This is the pumping chamber of a bench heart replica, 15 a year, each from a new scan; it is squeezed from outside 60 times a minute and holds water at up to 30 kPa. Take the middle of its widest section as datum, with x along its width and z from apex to base: the outside there is 73 x 49 mm, the apex lies at z = -84 and the dome at z = 30.5. A fabric sleeve, with its rim at the datum and 93 x 69 mm inside there, leaves 10 mm round the chamber for the air pockets that squeeze it. An inlet plug of 20.4 mm enters 21 mm deep at (24, 28, 50), along (-0.43, -0.18, -0.89), a hose clamp 8 mm wide closes the neck on it, and stand jaws 22.1 mm apart hold the neck behind the clamp. The aortic annulus, 24.4 mm bore, is centred at (-32, -31, 33) along (-0.35, -0.63, 0.70); 19 mm upstream sits a valve with an 18.8 mm ring and a cuff 22.8 mm across and 3 mm thick. A belt 30 mm wide is centred on the annulus, and its water pockets bear on the waist there, 27 mm outside, to narrow it. A separate aorta, 42.4 mm inside, takes over at (-36, -55, 57), along (0.34, -0.76, 0.55).

Every heart differs and the wall must fold and spring back, so it is printed in elastic resin of 50 Shore A. The general wall is 1.3 mm: at 30 kPa the widest part sees 0.030 x 35 / 1.3 = 0.8 MPa. Where the root flares steeply, it is set at 2.1 mm square to the axis.

The neck is 20 mm in bore and 22.6 mm outside, so it stretches onto the plug, where the clamp seals it, and is lightly squeezed by the jaws. The valve sits in a printed collar with a 21.4 mm groove, which grips the cuff by 0.7 mm a side. A shoulder and a lip, both 19.2 mm in bore, overlap the cuff by 1.8 mm. The lip has a lead-in, so the valve can be pushed in from the aortic end.

Past the joint plane the wall steps inward and runs on for 12 mm, which gives a long bonded lap inside the aorta.

The model, in CadQuery:

```python
"""Ventricle."""

import math
import cadquery as cq


def sin(angle):
    return math.sin(math.radians(angle))


def cos(angle):
    return math.cos(math.radians(angle))


def line_frame(origin, yaw, rise=0):
    """A frame whose z runs along a line of that heading and slope, with y upward."""
    return cq.Plane(origin, (-sin(yaw), cos(yaw), 0), (cos(yaw) * cos(rise), sin(yaw) * cos(rise), sin(rise)))


def turn(axis, angle):
    return cq.Location((0, 0, 0), axis, angle)


def spot(frame, x=0, y=0, z=0):
    return frame.toWorldCoords((x, y, z))


WALL = 1.3
BOND = 0.05  # bond line
HEART = cq.Plane(line_frame((-130, 38, 109), -60).location * turn((0, 0, 1), -10))  # middle of the sleeve's rim; z from apex to base
APEX_ROWS = [(-84, 0.8, 0.6), (-83.3, 4.5, 3.6), (-81.3, 8.7, 7), (-78, 12.5, 10)]  # z, half width, half height
DOME_ROWS = [(8, 36, 24.5), (15, 33.5, 23), (21.5, 28.5, 20), (26.5, 21, 15), (29.5, 11, 8), (30.5, 0.8, 0.6)]
NECK = line_frame((-80, 9, 132), -33, 6)  # mouth of the inlet neck
NECK_BORE, NECK_LENGTH = 20, 22
NECK_D = NECK_BORE + 2 * WALL
NECK_FLARE = [((11, 19, 23), (0.35, 0.35, 0.9), 26), ((8, 12, 14), (0.25, 0.4, 0.9), 33), ((4, 3, 3), (0, 0.1, 1), 38)]  # centre, way, diameter
ROOT = line_frame((-145, -9, 84), -93, -34)  # middle of the aortic belt
TRACT_D, ROOT_START, ROOT_D, ROOT_END, ROOT_FLARE = 33, -19, 36, 14, 40
WAIST_D, WAIST_HALF = 27, 8  # under the belt; its bore is a 24.4 annulus
SEAT_AT, SEAT_GRIP, SEAT_LIP, SEAT_SHOULDER = -19, 0.7, 1.8, 2.5  # the outlet valve's seat in the outflow tract; it is stretched over the cuff further than a beat swells it
TRACT_FLARE = [((-19, -11, 13), (-0.3, -0.5, 0.8), 34), ((-11, -2, 3), (-0.1, -0.1, 1), 36)]
OUTLET = line_frame((-53, -14, 20), -4)  # just past the far end of the separate aorta
ARCH_ROWS = [((-145, -26, 72), 43), ((-140, -34, 61), 45), ((-131, -37, 47), 44), ((-119, -34, 35), 41), ((-104, -26, 27), 36), ((-89, -17, 22), 31)]
JOINT_ROW, JOINT_LAP = 1, 12
SINUS_WALL = 2.1  # square to the axis, where the root flares steeply
ARCH_WALLS = {-1: SINUS_WALL, 0: SINUS_WALL, JOINT_ROW: 2.7, JOINT_ROW + 1: 2.5}  # at those rows of the arch, lap included
VENTRICLE = cq.Location(HEART.origin) * turn((1, 0, 0), 93) * turn((0, 1, 0), 40) * turn((0, 0, 1), 18)  # the ventricle's own axes are those of the printer's room
OUTLET_D = 28.6
OUTLET_START = -22
SLEEVE_ROWS = [(0, 46.5, 34.5), (-36, 41, 31.5), (-72, 26.5, 23)]  # inside of the fabric
SLEEVE_OFFSET = 10
MITRAL_D = 18.8
CUFF_D = 22.8
CUFF_HEIGHT = 3


def sleeve_axes(z, inset=0):
    """Half width and half height of the sleeve at z: a parabola through its three rows."""
    shares = [math.prod((z - o[0]) / (r[0] - o[0]) for o in SLEEVE_ROWS if o is not r) for r in SLEEVE_ROWS]
    return tuple(sum(s * r[k] for s, r in zip(shares, SLEEVE_ROWS)) - inset for k in (1, 2))


def oval_body(rows):
    """A solid along z through rows (z, half width, half height)."""
    return cq.Solid.makeLoft([cq.Workplane("XY", origin=(0, 0, z)).ellipse(a, b).val() for z, a, b in rows])


def ventricle_rows(wall):
    """The ventricle from apex to dome, wall inside its outer face."""
    rows = APEX_ROWS + [(z, *sleeve_axes(z, SLEEVE_OFFSET)) for z in range(-72, 1, 8)] + DOME_ROWS
    inner = []
    for k, (z, a, b) in enumerate(rows):
        low, high = rows[max(k - 1, 0)], rows[min(k + 1, len(rows) - 1)]
        way = cq.Vector(high[0] - low[0], (high[1] + high[2] - low[1] - low[2]) / 2, 0).normalized()
        inner.append((z + wall * way.y, a - wall * way.x, b - wall * way.x))
    return inner


def vessel(sections, wall, across):
    """A solid through round sections (centre, way, diameter), wall inside them."""
    wires = []
    for centre, way, d in sections:
        way = cq.Vector(way).normalized()
        across = (across - way * across.dot(way)).normalized()
        wires.append(cq.Workplane(cq.Plane(centre, across, way)).circle(d / 2 - wall).val())
    return cq.Solid.makeLoft(wires)


def arch_sections():
    centres = [spot(ROOT, z=ROOT_END), *(cq.Vector(c) for c, _ in ARCH_ROWS), spot(OUTLET, z=OUTLET_START)]
    legs = [(far - near).normalized() for near, far in zip(centres, centres[1:])]
    rows = [(centres[k + 1], legs[k] + legs[k + 1] * (1 if k else 0.1), d) for k, (_, d) in enumerate(ARCH_ROWS)]  # the first leans less, to clear the root inside the bend
    return [(centres[0], ROOT.zDir, ROOT_D), *rows, (centres[-1], OUTLET.zDir, OUTLET_D)]


def arch(wall, thicker={}):
    """From the root to the outlet, wall inside its outer face, or as much as thicker gives for a row."""
    return vessel([(centre, way, d - 2 * thicker.get(k, wall)) for k, (centre, way, d) in enumerate(arch_sections(), -1)], 0, ROOT.xDir)


JOINT_CENTRE, JOINT_WAY, _ = arch_sections()[JOINT_ROW + 1]
JOINT = cq.Plane(JOINT_CENTRE, JOINT_WAY.cross(cq.Vector(0, 0, 1)), JOINT_WAY)


def joint_slab(low, high):
    """All the space between two distances from the joint."""
    return cq.Workplane(JOINT).workplane(offset=low).rect(500, 500).extrude(high - low).val()


def root_body(wall):
    """The annulus, between the outflow tract and the arch."""
    tract, waist, root, half = TRACT_D / 2 - wall, WAIST_D / 2 - wall, ROOT_D / 2 - wall * SINUS_WALL / WALL, WAIST_HALF + wall / 2
    body = (
        cq.Workplane("XZ")
        .moveTo(root, ROOT_END)
        .lineTo(0, ROOT_END)
        .lineTo(0, ROOT_START)
        .lineTo(tract, ROOT_START)
        .spline([(waist, -half)], tangents=[(0, 1), (0, 1)], includeCurrent=True)
        .lineTo(waist, half)
        .spline([(root, ROOT_END)], tangents=[(0, 1), (sin(ROOT_FLARE), cos(ROOT_FLARE))], includeCurrent=True)
        .close()
        .revolve(360, (0, 0, 0), (0, 1, 0))
    )
    return body.val().moved(ROOT.location)


def valve_seat():
    """A collar round the root's axis. Its groove grips the outlet valve's cuff between a shoulder toward the ventricle and a lip with a lead-in."""
    groove, lip, low, high = CUFF_D / 2 - SEAT_GRIP, CUFF_D / 2 - SEAT_LIP, SEAT_AT - CUFF_HEIGHT / 2, SEAT_AT + CUFF_HEIGHT / 2
    bore, wall, foot = MITRAL_D / 2 + 0.2, TRACT_D / 2 + WALL, low - SEAT_SHOULDER
    inside = [(bore, foot), (bore, low), (groove, low), (groove, high), (lip, high), (lip, high + 0.5), (CUFF_D / 2, high + 3.5), (lip + 4, high + 5)]
    outside = [(wall, foot), (wall, high + 4)]
    return cq.Workplane("XZ").polyline(outside + inside[::-1]).close().revolve(360, (0, 0, 0), (0, 1, 0)).val()


def make_ventricle():
    """With its inlet neck, the outlet valve's seat, the root and the start of the arch.

    Its origin is the brief's datum, but its axes are the printer's: the brief's z leans 10 degrees from the vertical here, and its x is turned 30 degrees round it.
    """
    to_heart = HEART.location.inverse
    neck, root = (cq.Plane(to_heart * f.location) for f in (NECK, ROOT))
    outside = [arch(0).intersect(joint_slab(-200, 0)), arch(WALL + BOND).intersect(joint_slab(-1, JOINT_LAP))]
    inside = [arch(WALL, ARCH_WALLS).intersect(joint_slab(-200, JOINT_LAP + 1))]
    bodies = []
    for wall, onward in ((0, outside), (WALL, inside)):
        body = cq.Workplane(obj=oval_body(ventricle_rows(wall)))
        for frame, start, d, flare in ((neck, -NECK_LENGTH, NECK_D, NECK_FLARE), (root, ROOT_START, TRACT_D, TRACT_FLARE)):
            body = body.union(vessel([(spot(frame, z=start), frame.zDir, d), *flare], wall, frame.xDir))
        body = body.union(cq.Workplane(neck).workplane(offset=-NECK_LENGTH).circle(NECK_D / 2 - wall).extrude(NECK_LENGTH + wall))
        for part in (root_body(wall), *onward):
            body = body.union(part.moved(to_heart))
        if wall:
            body = body.cut(valve_seat().moved(root.location))
        bodies.append(body)
    ventricle = bodies[0].cut(bodies[1])
    return cq.Workplane(obj=ventricle.val().moved(VENTRICLE.inverse * HEART.location))


result = make_ventricle()
```
